Design the gear that drives the output wheel of a micro servo. It spins freely on a hardened 0.6 mm pin, at 490 rpm, and carries 5 mN·m when the servo stalls.

Zero height is the top of the gear beneath it on the same pin; the cover's ceiling is at 4.58 mm. Both mates turn on one axis, 3.92 mm from the pin:

- driver: 12 teeth, module 0.15, PA6, up to 1.30 mm;
- output wheel: 30 teeth, module 0.2, acetal, from 1.33 to 3.93 mm. It is lowered into mesh from above, after this gear is in place.

All teeth have a 25° pressure angle, with pinions shifted out and wheels in by 0.35 module. Each step is 3.33 to 1. Above 2 mm the cover leaves a radius of only 1.6 mm round the pin. The pin stands in a PA6 case that swells in damp air. Quantity: 200,000 a year.

Two steps of 3.33 give a 40-tooth wheel for the driver and a nine-tooth pinion for the output, in one PA6 moulding. Nylon follows the case as it swells.

The pinion is the critical end. At stall its teeth carry 4.97 / 0.9 = 5.5 N over the output wheel's full 2.6 mm face. I estimate about 36 MPa at the root against 45 MPa yield for damp nylon. That margin is thin and needs a stall test. The wheel's face is 1.15 mm, and its top sits 0.15 mm under the output wheel, before end play.

The output wheel comes down from above, so the pinion's teeth are bevelled at their top ends to let it find the gaps. Above them a plain hub, 1.3 mm across and 0.4 mm high, runs against the ceiling.

The bore is 0.62 mm, for 0.02 mm of play. Three pin gates in wells under the wheel help keep it round.

The model, in CadQuery:

```python
"""Third gear.

z = 0 is its underside, drawn 0.03 mm above the top of the gear beneath, as its share of the end play.
TOWER_TOP and GEAR_3_Z are heights from the servo's base.
"""

import math
import cadquery as cq

TOWER_TOP = 17.0
WALL = 0.6
FIT = 0.02  # play, on the diameter, of what places the gears; ground core pins hold such bores to 0.005, and the tools hold centres to 0.02
LEAD_IN = 0.1
TOWER_CEILING = TOWER_TOP - WALL
STAGES = [(0.15, 9, 41), (0.15, 10, 42), (0.15, 12, 40), (0.2, 9, 30)]
FACES = [0.6, 0.6, 1.15, 2.6]  # widths of the wheels
PRESSURE_ANGLE, SHIFT = 25, 0.35  # pinions are shifted out and wheels in
ADDENDA = [(0.87, 1.23), (0.89, 1.24), (0.92, 1.18), (0.87, 1.22)]  # of pinion and wheel, in modules
THINNING = 0.1  # off every tooth at its pitch circle, for backlash, in modules
ROOT_PLAY, ROOT_ROUND = 0.25, 0.35  # room under the mate's tip, and height of the round root, in modules
END_PLAY = 0.1  # of each stack, shared among its three faces
GEAR_3_Z = 11.85
GEAR_3_HUB_D, GEAR_3_HUB_H, TOOTH_LEAD_IN = 1.3, 0.4, 0.3
PIN_D = 0.6
GATE_WELL_D, GATE_WELL_DEPTH = 0.55, 0.3  # sink the gates' stubs under a gear's face
WHEEL_GATE_R = 1.7
GATES = 3


def polar(radius, degrees):
    return radius * math.cos(math.radians(degrees)), radius * math.sin(math.radians(degrees))


def teeth(module, count, shift, addendum, mate_addendum, first):
    """An involute gear's outline with thinned teeth and round roots; its first tooth points at that angle."""
    pressure = math.radians(PRESSURE_ANGLE)
    pitch_r = module * count / 2
    base_r, tip_r = pitch_r * math.cos(pressure), pitch_r + module * (shift + addendum)
    root_r = pitch_r + module * (shift - mate_addendum - ROOT_PLAY)
    foot_r = root_r + module * ROOT_ROUND

    def half_tooth(radius):
        angle = math.acos(min(base_r / radius, 1))
        return math.degrees((math.pi / 2 + 2 * shift * math.tan(pressure) - THINNING) / count + math.tan(pressure) - pressure - math.tan(angle) + angle)

    step = 360 / count
    radii = [foot_r + (tip_r - foot_r) * k / 5 for k in range(6)]
    gear = cq.Workplane("XY").moveTo(*polar(foot_r, first - half_tooth(foot_r)))
    for k in range(count):
        middle = first + k * step
        rising, falling = ([polar(r, middle + side * half_tooth(r)) for r in radii] for side in (-1, 1))
        gear = (
            gear.spline(rising[1:], includeCurrent=True)
            .threePointArc(polar(tip_r, middle), falling[-1])
            .spline(falling[-2::-1], includeCurrent=True)
            .threePointArc(polar(root_r, middle + step / 2), polar(foot_r, middle + step - half_tooth(foot_r)))
        )
    return gear.close()


def wheel_teeth(stage, toward):
    """The wheel of a stage, with a tooth toward its pinion."""
    module, _, count = STAGES[stage]
    return teeth(module, count, -SHIFT, *ADDENDA[stage][::-1], toward)


def pinion_teeth(stage, toward):
    """The pinion of a stage, with a gap toward its wheel."""
    module, count, _ = STAGES[stage]
    return teeth(module, count, SHIFT, *ADDENDA[stage], toward + 180 / count)


def revolved(points):
    """The solid of a profile, given as (radius, z), about the Z axis."""
    return cq.Workplane("XZ").polyline(points).close().revolve(360, (0, 0), (0, 1))


def bore(diameter, depth, lead_in=LEAD_IN):
    """The room of a hole that runs up from z = 0, with a chamfer at its mouth."""
    radius = diameter / 2
    return revolved([(0, 0), (radius + lead_in, 0), (radius, lead_in), (radius, depth), (0, depth)])


def gate_wells(radius):
    return cq.Workplane("XY").polarArray(radius, 180, 360, GATES).circle(GATE_WELL_D / 2).extrude(GATE_WELL_DEPTH)


stage = 2
toward_driver = 180
toward_driven = 180
height = TOWER_CEILING - END_PLAY / 3 - GEAR_3_Z
shaft_d = PIN_D
hub_h = GEAR_3_HUB_H

wheel, pinion = wheel_teeth(stage, toward_driver), pinion_teeth(stage + 1, toward_driven)
top = height - hub_h
tooth_lead_in = revolved([
    (GEAR_3_HUB_D / 2 + LEAD_IN / 2, top),
    (GEAR_3_HUB_D + LEAD_IN, top - TOOTH_LEAD_IN),
    (GEAR_3_HUB_D + LEAD_IN, top),
])
hub = cq.Workplane("XY").circle(GEAR_3_HUB_D / 2).extrude(height)

result = (
    pinion.extrude(top)
    .cut(tooth_lead_in)
    .union(hub)
    .union(wheel.extrude(FACES[stage]))
    .cut(bore(shaft_d + FIT, height, LEAD_IN / 2))
    .cut(gate_wells(WHEEL_GATE_R))
)
```
